This light tool changer body, 100 a year for dry cells, takes 8 kN upward from each of three 10 mm cross pins, bearing on at least 3.5 mm each side of 16 mm slots, into six M10 screws 125 mm out, 15° each side of arms 120° apart. From centre and underside, the pins lie 123 mm out and 37 mm up, the round-ended slots reach 127 mm, and the robot half enters arms 84 mm wide, 114 mm long, and bears 55 mm up. Six 8 bar ports, at 16, 24 and 32° each side of front, 111, 91 and 111 mm out and 49 mm up, lead to G 1/2 rim fittings with collars up to 26 mm; two 19.5 mm bushes sit over the screws 75° from front, a 19 × 38 mm contact block 86 mm in front, and a 41.3 mm square receptacle on the front rim. The tool's two 6 mm dowels stand 114 mm behind the centre, 53.5 mm to each side.

The load runs only from each pin to the two screws beside it, so three end blocks carry it. At 4 kN a side, the pin seats see up to 4,000 / (10 × 3.5) = 114 MPa, which suits 7075-T6. Beside the two empty bays the walls are 3.5 mm thick and stand on a foot 11 mm wide and 8 mm high.

At 100 a year I mill it from plate and hard anodise it. The opening's inner corners have radii of 12 mm, so a stout cutter reaches the full depth.

Each air line is a 9 mm drilling down and an 8 mm one in from the rim. The ports are only 8° apart, 19 mm at the rim, so their 27 mm seats lie in two tiers, 14 and 35 mm up. The contact block comes up from below through a 42 × 48 mm cavity, and a 25 mm bore takes its wires to the receptacle. The bush seats leave 1.25 mm of wall to the opening.

The model, in FreeCAD:

```python
"""Frame."""

import FreeCAD as App
import Part
from FreeCAD import Vector
from math import cos, radians, sin, tan

FRONT, REAR, LEFT, RIGHT = 270, 90, 210, 330
ARMS = (REAR, LEFT, RIGHT)
BAYS = (30, 150)  # the two empty sectors between the arms
RIM_R, OPENING_R = 137, 114
OPENING_HALF, WALL_HALF, FOOT_HALF = 42, 45.5, 53
PAD_Z, WALL_Z, DECK_Z, FOOT_Z = 55, 54, 49, 8
NOSE_R, CORNER_R = 18, 12
WALL_ROOT_R = NOSE_R - (WALL_HALF - OPENING_HALF)
LUG_HALF, LUG_ROOT_OUT, LUG_OUT = 61, 100, 109
LEAD_IN, SPOT_CLEAR, DRILL_POINT, JIG_POINT = 0.5, 3, 140, 118
BOLT_CIRCLE, BOLT_ANGLE, BOLT_D, COUNTERBORE_D = 250, 15, 11, 17
BOLT_SEAT_Z = 22
DOWEL_D, DOWEL_OUT, DOWEL_SIDE = 6, 114, 53.5
BUSH_ANGLES = (LEFT - BOLT_ANGLE, RIGHT + BOLT_ANGLE)
BUSH_D = 19.5
BUSH_LENGTH = 10
BUSH_SUNK = 0.2
BUSH_SEAT_Z = PAD_Z - BUSH_SUNK - BUSH_LENGTH
SLOT_WIDTH, SLOT_OUT = 16, 127
RELIEF_OUT, RELIEF_Z = 131, 6
LATCH_D, LATCH_OUT, LATCH_Z = 10, 123, 37
LATCH_LENGTH = 40
LATCH_DRILL = 9.8
LATCH_NOSE_D = 6  # the pin's conical nose stops on the floor of its blind seat, with the groove under the keeper
LATCH_ENTRY = {REAR: -1, LEFT: -1, RIGHT: 1}  # the side of each arm from which its pin goes in
VENT_D, VENT_SIDE, VENT_SLOPE, VENT_DEPTH = 2.5, 20.5, 20, 13  # from the opening down to the seat's floor
KEEPER_D = 4
KEEPER_OUT = 129
KEEPER_SIDE = 14
KEEPER_SEAT_Z = 30.5
PUNCH_D = 3.3
RELEASE_Z = 21
RELEASE_SEAT_OUT = 136
RELEASE_SEAT_D = 19
G_HALF = (20.955, 1.814, 19)  # ISO 228 G 1/2
G_QUARTER = (13.157, 1.337, 11.8)  # ISO 228 G 1/4
M10_FINE, M4, M3 = (10, 1, 9), (4, 0.7, 3.3), (3, 0.5, 2.5)
PORT_PATTERN = ((16, 111, 14, 14, 22), (24, 91, 35, 30, 20.5), (32, 111, 14, 14, 22))
SPIGOT_PORTS = [(FRONT - angle, *rest) for angle, *rest in PORT_PATTERN]
SOCKET_PORTS = [(FRONT + angle, *rest) for angle, *rest in PORT_PATTERN]
PORTS = SPIGOT_PORTS + SOCKET_PORTS
PORT_SEAT_OUT, PORT_SEAT_D = 136, 27
PORT_THREAD_DEPTH = 17.7  # 14 of full thread to ISO 1179-1, and two pitches for the tap's lead
PASSAGE_D, RISER_D, RISER_SUMP = 8, M10_FINE[2], 4.5
MOUTH_D, MOUTH_DEPTH, SEAL_BORE = 16, 2, 12
SEAL_BORE_DEPTH = 8
GROOVE_D = 14.2
GROOVE_WIDTH = 2
GROOVE_DEPTH = 5.5
PILOT_D = 15
PILOT_LENGTH = 4
SPIGOT_THREAD_DEPTH = 16.6
ROOT_SEAL_ROOM = 1.2
PILOT_SEAT_DEPTH = PILOT_LENGTH + ROOT_SEAL_ROOM
BLOCK_OUT = 86
BLOCK_WIDTH = 19
BLOCK_LENGTH = 38
BLOCK_R = 3
WINDOW_PLAY = 0.15
BLOCK_SCREW_SIDE, BLOCK_THREAD_DEPTH, BLOCK_DRILL_DEPTH = 15.5, 8.6, 10
CAVITY_WIDTH, CAVITY_LENGTH, CAVITY_R, CAVITY_Z = 42, 48, 10.5, 35
COVER_LAP = 3
COVER_PLAY = 0.3
COVER_SEAT_Z = 3.5
COVER_SCREW_SIDE = 28.5
COVER_EAR = 14
FOAM_FITTED = 1
COVER_GASKET_Z = COVER_SEAT_Z + FOAM_FITTED  # the cover's ears seat on metal, and its gasket lies a step deeper
M3_THREAD_DEPTH = 7.5
M3_DRILL_DEPTH = 9.5
RECEPTACLE_Z, RECEPTACLE_SEAT_OUT, RECEPTACLE_SEAT, RECEPTACLE_SEAT_R = 23.5, 135, 43, 4.5
SHELL_HOLES = 31.75
SHELL_HOLE = 32
SHELL_HOLE_DEPTH = 16
WIRE_BORE, WIRE_BORE_Z, WIRE_BORE_DEPTH = 25, 21, 30


def plan(angle, out, side=0, z=0):
    """The position that lies so far out along a direction, and so far to its left."""
    a = radians(angle)
    return Vector(out * cos(a) - side * sin(a), out * sin(a) + side * cos(a), z)


def facing(at, direction):
    """A placement whose z looks in a direction."""
    return App.Placement(at, App.Rotation(Vector(0, 0, 1), direction))


def rim_plane(angle, out, z):
    """An upright plane that looks away from the centre."""
    return facing(plan(angle, out, 0, z), plan(angle, 1))


def latch_plane(arm, side=0):
    """A plane across an arm's latch pin that looks toward the side it enters from."""
    way = LATCH_ENTRY[arm]
    return facing(plan(arm, LATCH_OUT, way * side, LATCH_Z), plan(arm, 0, way))


def vent_plane(arm):
    """The mouth of the vent that slopes down from the opening to the blind end of an arm's latch seat."""
    slope = radians(VENT_SLOPE)
    direction = plan(arm, -cos(slope), 0, sin(slope))
    return facing(latch_plane(arm, -VENT_SIDE).Base + direction * VENT_DEPTH, direction)


def upward(at, z):
    return facing(Vector(at.x, at.y, z), Vector(0, 0, 1))


def downward(at, z):
    return facing(Vector(at.x, at.y, z), Vector(0, 0, -1))


def point_length(d, point=DRILL_POINT):
    return d / 2 / tan(radians(point / 2))


LATCH_DEPTH = WALL_HALF + LATCH_LENGTH / 2 - point_length(LATCH_DRILL - LATCH_NOSE_D, JIG_POINT)  # to the seat's cone
BOLTS = [plan(arm + way * BOLT_ANGLE, BOLT_CIRCLE / 2) for arm in ARMS for way in (-1, 1)]
BUSHES = [plan(angle, BOLT_CIRCLE / 2) for angle in BUSH_ANGLES]
DOWELS = [plan(REAR, DOWEL_OUT, way * DOWEL_SIDE) for way in (-1, 1)]
KEEPERS = [plan(arm, KEEPER_OUT, LATCH_ENTRY[arm] * KEEPER_SIDE) for arm in ARMS]
SPIGOTS = [plan(angle, out) for angle, out, *_ in SPIGOT_PORTS]
SEAL_BORES = [plan(angle, out) for angle, out, *_ in SOCKET_PORTS]
BLOCK_AT = Vector(0, -BLOCK_OUT, 0)
BLOCK_SCREWS = [Vector(way * BLOCK_SCREW_SIDE, -BLOCK_OUT, 0) for way in (-1, 1)]
COVER_SCREWS = [Vector(way * COVER_SCREW_SIDE, -BLOCK_OUT, 0) for way in (-1, 1)]
SHELL_SCREWS = [Vector(a * SHELL_HOLES / 2, b * SHELL_HOLES / 2, 0) for a, b in ((-1, -1), (1, -1), (1, 1), (-1, 1))]
PORT_SEATS = [rim_plane(angle, PORT_SEAT_OUT, z) for angle, _, z, *_ in PORTS]


def prism(curves, height):
    """Extrudes a closed outline upward."""
    wire = Part.Wire([curve.toShape() for curve in curves])
    return Part.Face(wire).extrude(Vector(0, 0, height))


def upright_edges(shape):
    return [e for e in shape.Edges if e.BoundBox.ZLength > 1]


def sector(angle, half, height, radius=0):
    """The 120 degree sector between two arms of that half width."""
    centre, far = (half + radius) / sin(radians(60)), 3 * RIM_R
    right, far_right = plan(angle - 60, centre / 2, half), plan(angle - 60, far, half)
    left, far_left = plan(angle + 60, centre / 2, -half), plan(angle + 60, far, -half)
    curves = [Part.LineSegment(right, far_right), Part.LineSegment(far_right, far_left), Part.LineSegment(far_left, left)]
    if radius:
        curves.append(Part.Arc(left, plan(angle, centre - radius), right))
    return prism(curves, height)


def slot(start, end, width, height):
    """A round-ended slot between two centres."""
    along = (end - start).normalize() * (width / 2)
    side = Vector(-along.y, along.x, 0)
    return prism([
        Part.LineSegment(start - side, end - side),
        Part.Arc(end - side, end + along, end + side),
        Part.LineSegment(end + side, start + side),
        Part.Arc(start + side, start - along, start - side),
    ], height)


def rounded_box(width, length, radius, height):
    box = Part.makeBox(width, length, height, Vector(-width / 2, -length / 2, 0))
    return box.makeFillet(radius, upright_edges(box))


def make_walls(height):
    """The outside of the frame above its foot."""
    return Part.makeCylinder(RIM_R, height).cut([sector(bay, WALL_HALF, height, WALL_ROOT_R) for bay in BAYS])


def make_foot():
    """The foot that stiffens the thin walls, with the two dowel lugs."""
    bays = [sector(bay, FOOT_HALF, FOOT_Z, CORNER_R) for bay in BAYS]
    lug = [(FOOT_HALF, LUG_ROOT_OUT), (LUG_HALF, LUG_OUT), (LUG_HALF, 2 * RIM_R)]
    points = [Vector(x, y, 0) for x, y in lug] + [Vector(-x, y, 0) for x, y in reversed(lug)]
    lugs = Part.Face(Part.makePolygon(points + points[:1])).extrude(Vector(0, 0, FOOT_Z))
    outline = Part.makeCylinder(RIM_R + CORNER_R, FOOT_Z).cut(bays).fuse(lugs)
    outline = outline.common(Part.makeCylinder(RIM_R, FOOT_Z)).removeSplitter()
    roots = [e for e in upright_edges(outline)
             if abs(abs(e.CenterOfMass.x) - FOOT_HALF) < 0.1 and abs(e.CenterOfMass.y - LUG_ROOT_OUT) < 0.1]
    return outline.makeFillet(CORNER_R, roots)


def make_opening():
    """The Y that the robot half enters."""
    sectors = [sector(angle, OPENING_HALF, PAD_Z, NOSE_R) for angle in (*BAYS, FRONT)]
    opening = Part.makeCylinder(OPENING_R, PAD_Z).cut(sectors)
    corners = [e for e in upright_edges(opening)
               if Vector(e.CenterOfMass.x, e.CenterOfMass.y, 0).Length > OPENING_R - 1]
    return opening.makeFillet(CORNER_R, corners)


def make_slots(out, height):
    """The three round-ended latch slots, reaching so far out."""
    return [slot(plan(arm, out - 1.5 * SLOT_WIDTH), plan(arm, out - SLOT_WIDTH / 2), SLOT_WIDTH, height) for arm in ARMS]


def make_pads():
    """The three end blocks, on whose chamfered tops the robot half bears."""
    blocks = make_walls(PAD_Z).cut(Part.makeCylinder(OPENING_R, PAD_Z))
    blocks = blocks.cut(sector(FRONT, OPENING_HALF, PAD_Z)).cut(make_slots(SLOT_OUT, PAD_Z))
    pads = []
    for block in blocks.Solids:
        top = [e for e in block.Edges if e.CenterOfMass.z > PAD_Z - 0.01]
        pads.append(block.makeChamfer(LEAD_IN, top))
    return pads


def make_block(height, grow=0):
    return rounded_box(BLOCK_WIDTH + 2 * grow, BLOCK_LENGTH + 2 * grow, BLOCK_R + grow, height)


def make_cavity(height, grow=0):
    return rounded_box(CAVITY_WIDTH + 2 * grow, CAVITY_LENGTH + 2 * grow, CAVITY_R + grow, height)


def make_cover(height, grow=0):
    """The cavity's cover with its two screw ears."""
    lid = make_cavity(height, COVER_LAP + grow)
    ears = slot(Vector(-COVER_SCREW_SIDE, 0, 0), Vector(COVER_SCREW_SIDE, 0, 0), COVER_EAR + 2 * grow, height)
    cover = lid.fuse(ears).removeSplitter()
    corners = [e for e in upright_edges(cover)
               if abs(e.CenterOfMass.y) < COVER_EAR / 2 + 1 and abs(e.CenterOfMass.x) < COVER_SCREW_SIDE - 1]
    return cover.makeFillet(2 - grow, corners)


def sink(mouths, *flank):
    """Revolves a hole's flank and places it at each mouth."""
    points = [Vector(r, 0, z) for r, z in ((0, flank[0][1]), *flank)]
    section = Part.Face(Part.makePolygon(points + points[:1]))
    cutter = section.revolve(Vector(0, 0, 0), Vector(0, 0, 1), 360)
    return [cutter.transformed(mouth.toMatrix()) for mouth in mouths]


def bore(mouths, d, depth, start=0):
    """Flat-bottomed holes."""
    return sink(mouths, (d / 2, -start), (d / 2, -depth), (0, -depth))


def drill(mouths, d, depth, point=DRILL_POINT):
    """Holes that end in the drill's point."""
    return sink(mouths, (d / 2, 0), (d / 2, -depth), (0, -depth - point_length(d, point)))


def tap(mouths, size, depth, drilled):
    """Blind tapped holes."""
    major, _, core = size
    return sink(mouths, (major / 2, 0), (major / 2, -depth), (core / 2, -depth), (core / 2, -drilled),
                (0, -drilled - point_length(core)))


def lead_in(mouths, d, start=0):
    """45 degree chamfers where holes begin."""
    return sink(mouths, (d / 2 + LEAD_IN, -start), (d / 2 - LEAD_IN, -start - 2 * LEAD_IN), (0, -start - 2 * LEAD_IN))


def cut_all(shape, *steps):
    """Cuts one group of holes after the other."""
    for cutters in steps:
        shape = shape.cut(cutters)
    return shape


# Foot, body, side walls and pads
side_walls = make_walls(WALL_Z).cut(sector(FRONT, 0, WALL_Z))
frame = make_foot().fuse(make_walls(DECK_Z)).fuse(side_walls).fuse(make_pads()).removeSplitter()

# Opening and latch slots
frame = cut_all(frame, make_opening(), make_slots(SLOT_OUT, PAD_Z), make_slots(RELIEF_OUT, RELIEF_Z)).removeSplitter()

# Mounting holes, bush seats and dowel holes
bolt_seat = PAD_Z - BOLT_SEAT_Z
dowels = [downward(at, 0) for at in DOWELS]
frame = cut_all(
    frame,
    sink([upward(at, PAD_Z) for at in BOLTS], (COUNTERBORE_D / 2, 0), (COUNTERBORE_D / 2, -bolt_seat),
         (BOLT_D / 2, -bolt_seat), (BOLT_D / 2, -PAD_Z), (0, -PAD_Z)),
    bore([upward(at, PAD_Z) for at in BUSHES], BUSH_D, PAD_Z - BUSH_SEAT_Z),
    bore(dowels, DOWEL_D, FOOT_Z),
    lead_in(dowels, DOWEL_D),
)

# Blind latch pin seats with their vents, and keeper holes with a punch hole below
entries = [latch_plane(arm, WALL_HALF) for arm in ARMS]
frame = cut_all(
    frame,
    drill(entries, LATCH_DRILL, LATCH_DEPTH, JIG_POINT),
    bore(entries, LATCH_D, LATCH_DEPTH),
    lead_in(entries, LATCH_D),
    drill([vent_plane(arm) for arm in ARMS], VENT_D, VENT_DEPTH, JIG_POINT),
    drill([upward(at, PAD_Z) for at in KEEPERS], KEEPER_D, PAD_Z - KEEPER_SEAT_Z),
    bore([downward(at, 0) for at in KEEPERS], PUNCH_D, KEEPER_SEAT_Z),
)

# G 1/4 holes through which a stuck cam is pushed back
releases = [rim_plane(arm, RELEASE_SEAT_OUT, RELEASE_Z) for arm in ARMS]
frame = cut_all(
    frame,
    bore(releases, RELEASE_SEAT_D, 0, start=-SPOT_CLEAR),
    bore(releases, G_QUARTER[0], RELEASE_SEAT_OUT - OPENING_R),
)

# Six L-shaped air passages, each from a G 1/2 rim port up to the deck
frame = cut_all(
    frame,
    bore(PORT_SEATS, PORT_SEAT_D, 0, start=-SPOT_CLEAR),
    bore(PORT_SEATS, G_HALF[0], PORT_THREAD_DEPTH),
)
for angle, out, z, passage_z, drilled in PORT_PATTERN:
    pair = (FRONT - angle, FRONT + angle)
    frame = cut_all(
        frame,
        bore([rim_plane(a, PORT_SEAT_OUT, z) for a in pair], G_HALF[2], drilled),
        drill([upward(plan(a, out), DECK_Z) for a in pair], RISER_D, DECK_Z - passage_z + RISER_SUMP),
        bore([rim_plane(a, PORT_SEAT_OUT, passage_z) for a in pair], PASSAGE_D, PORT_SEAT_OUT - out),
    )

# Spigot threads and pilot seats on the left, seal bores with their O-ring grooves on the right
left, right = [upward(at, DECK_Z) for at in SPIGOTS], [upward(at, DECK_Z) for at in SEAL_BORES]
frame = cut_all(
    frame,
    bore(left, M10_FINE[0], SPIGOT_THREAD_DEPTH),
    bore(left, PILOT_D, PILOT_SEAT_DEPTH),
    lead_in(left, PILOT_D),
    bore(right, MOUTH_D, MOUTH_DEPTH),
    bore(right, SEAL_BORE, SEAL_BORE_DEPTH),
    bore(right, GROOVE_D, GROOVE_DEPTH, start=GROOVE_DEPTH - GROOVE_WIDTH),
    lead_in(right, MOUTH_D),
    lead_in(right, SEAL_BORE, start=MOUTH_DEPTH),
)

# Cover seat, wire cavity and the contact block's window, from below
wire_room = (make_cover(COVER_SEAT_Z, COVER_PLAY), make_cavity(COVER_GASKET_Z, COVER_LAP + COVER_PLAY),
             make_cavity(CAVITY_Z), make_block(DECK_Z, WINDOW_PLAY))
frame = cut_all(frame, *[room.translated(BLOCK_AT) for room in wire_room]).removeSplitter()
window = [e for e in frame.Edges
          if abs(e.CenterOfMass.z - DECK_Z) < 0.01
          and abs(e.CenterOfMass.x) < BLOCK_WIDTH / 2 + 1
          and abs(e.CenterOfMass.y + BLOCK_OUT) < BLOCK_LENGTH / 2 + 1]
frame = frame.makeChamfer(LEAD_IN, window)
frame = cut_all(
    frame,
    tap([downward(at, CAVITY_Z) for at in BLOCK_SCREWS], M4, BLOCK_THREAD_DEPTH, BLOCK_DRILL_DEPTH),
    tap([downward(at, COVER_SEAT_Z) for at in COVER_SCREWS], M3, M3_THREAD_DEPTH, M3_DRILL_DEPTH),
)

# Seat for the MS3102 flange, and the wire bore behind it
seat = rim_plane(FRONT, RECEPTACLE_SEAT_OUT, RECEPTACLE_Z)
flange = rounded_box(RECEPTACLE_SEAT, RECEPTACLE_SEAT, RECEPTACLE_SEAT_R, SPOT_CLEAR)
frame = cut_all(
    frame,
    flange.transformed(seat.toMatrix()),
    bore([seat], SHELL_HOLE, SHELL_HOLE_DEPTH),
    lead_in([seat], SHELL_HOLE),
    bore([rim_plane(FRONT, RECEPTACLE_SEAT_OUT, WIRE_BORE_Z)], WIRE_BORE, WIRE_BORE_DEPTH),
    tap([seat * App.Placement(at, App.Rotation()) for at in SHELL_SCREWS], M3, M3_THREAD_DEPTH, M3_DRILL_DEPTH),
)

result = frame
Part.show(result)
```
